- Purpose: to limit the roll of a tool cluster to 45 degrees each way from its middle position.
- Datum: the roll axis and the rear face of a fixed aluminium ring; y is up.
- Seat: the ring's rear face, 278 mm inside and 350 mm outside, 22 mm thick. Use its lowest part.
- Moving plate: its front face runs 7 mm behind the ring.
- Two screw heads of 13 mm diameter stand on that plate on a 120 mm radius, 67.8 degrees to either side of straight down in middle position. They reach from the plate to 1 mm past the ring's face.
- Load: 65 N m about the roll axis, if a single spindle tightens alone.
- 25 a year, indoors.

At 45 degrees of roll a head stands 67.8 - 45 = 22.8 degrees from the bottom, which is 46.5 mm off centre. Less its 6.5 mm radius, the block's side must be at 40 mm, so the block is 80 mm wide.

It is 55 mm high and reaches from the ring inwards to 105 mm below the axis. The head meets it 110.6 mm below, on the straight side, clear of the 3 mm corner.

Only 7 mm is free behind the ring. A 6 mm plate leaves 1 mm, so both M6 screws are countersunk.

The stop force is 65 / 0.1106 = 590 N. It acts 38 mm above the screws, which stand 44 mm apart; each takes about 590 N in shear, which an M6 bears easily. Cut S355 plate, drilled in a jig and zinc plated, is enough.

The part in CadQuery (millimetres):

```python
"""Stop block.

The origin is the middle of the face that lies on the ring, 132.5 mm below the roll axis (STOP_Y); y is up, z points to the rear, away from the ring.
STOP_SCREWS are measured from the roll axis.
"""

import cadquery as cq

CLEAR = {3: 3.4, 4: 4.5, 5: 5.5, 6: 6.6, 8: 9, 10: 10.5, 16: 17.5}
STOP_W = 80
STOP_H = 55
STOP_T = 6
STOP_Y = -132.5
STOP_CORNER = 3
STOP_SCREWS, STOP_SINK = [(-22, -149), (22, -149)], 13.6

result = (
    cq.Workplane("XY")
    .box(STOP_W, STOP_H, STOP_T, centered=(True, True, False))
    .edges("|Z")
    .fillet(STOP_CORNER)
    .faces(">Z")
    .workplane(origin=(0, 0, STOP_T))
    .pushPoints([(x, y - STOP_Y) for x, y in STOP_SCREWS])
    .cskHole(CLEAR[6], STOP_SINK, 90)
)
```
